Job: the fixed friction face that closes a motor's holding brake. A lined disc is squeezed against it by springs.

Datum: friction face z = 0, with the plate on the +z side.
- Disc: lining 82 to 112 across; a boss 78 across turns inside the plate and reaches z = 4.
- Supports: four spacers 10 across on a 124 circle, 90° apart, against the friction face; M5 × 30 screws come from the far side and must find at least 10 mm of thread, which starts 13 mm beyond the friction face.
- Passage: four M5 cap screws, heads 8.5 across, fasten the closed brake. They go in from the far side, past the plate, on the same 124 circle midway between the supports.
- Room: 142 across and 8 deep from the friction face.
- Load: 1,160 N from the disc and half the holding torque, 20 N m.
- Dry linings, up to 110 °C; the face must stay flat and free of rust.
- Quantity: 2,500 a year.

The lining needs a full flat ring, but the supports stand outside it. So the plate is a disc of 114 with four ears of 8 radius that reach the screws. A plain disc of 140 would block the screws that fasten the brake. Between the ears their heads reach in to a radius of 62 - 4.25 = 57.75 mm and pass the disc's edge, at 57, by 0.75 mm. Over the ears it measures 140, inside the 142 room. Corners between ear and disc are rounded by 4, since the spring load bends the plate there.

A bore of 80 clears the turning boss by 1 mm. At 4.8 thick the plate covers the boss's 4 mm and leaves 30 - 4.8 - 13 = 12.2 mm of screw in the thread. The screws are countersunk, so they centre the plate on its supports and stay level with its back.

S235 is cut by laser, drilled and countersunk in a jig, stress-relieved, then ground on both faces. Phosphate would need oil to keep rust off the friction face, and oil would make the dry linings slip. So the ground plate is gas-nitrocarburised and oxidised, and must be ordered without oil. The stress relief before grinding keeps it flat in that heat.

The model, in OpenSCAD:

```openscad
// Brake plate. The friction face is z = 0.

$fn = 192;

CLEAR_5 = 5.5;

BRAKE_PCD = 124;
SPACERS = 4;
FIXED_T = 4.8;
FIXED_D = 114;
FIXED_BORE = 80;
EAR_R = 8;

COUNTERSINK_D = 11.2;  // ISO 10642 M5

eps = 0.01;

module ring_of(count, d, start = 0) {
    for (k = [0 : count - 1])
        rotate(start + 360 * k / count)
            translate([d / 2, 0])
                children();
}

module fixed_plate_outline() {
    difference() {
        offset(r = -4) offset(delta = 4)
            union() {
                circle(d = FIXED_D);
                for (turn = [0, 90])
                    rotate(turn)
                        hull()
                            ring_of(2, BRAKE_PCD) circle(EAR_R);
            }
        circle(d = FIXED_BORE);
    }
}

// Through hole with a 90 degree countersink, its mouth at z = 0
module countersink_hole(d, sink_d, depth) {
    translate([0, 0, -depth - eps])
        cylinder(h = depth + 2 * eps, d = d);
    translate([0, 0, -sink_d / 2])
        cylinder(h = sink_d / 2 + eps, r1 = 0, r2 = sink_d / 2 + eps);
}

difference() {
    linear_extrude(FIXED_T) fixed_plate_outline();
    translate([0, 0, FIXED_T])
        ring_of(SPACERS, BRAKE_PCD)
            countersink_hole(CLEAR_5, COUNTERSINK_D, FIXED_T);
}
```
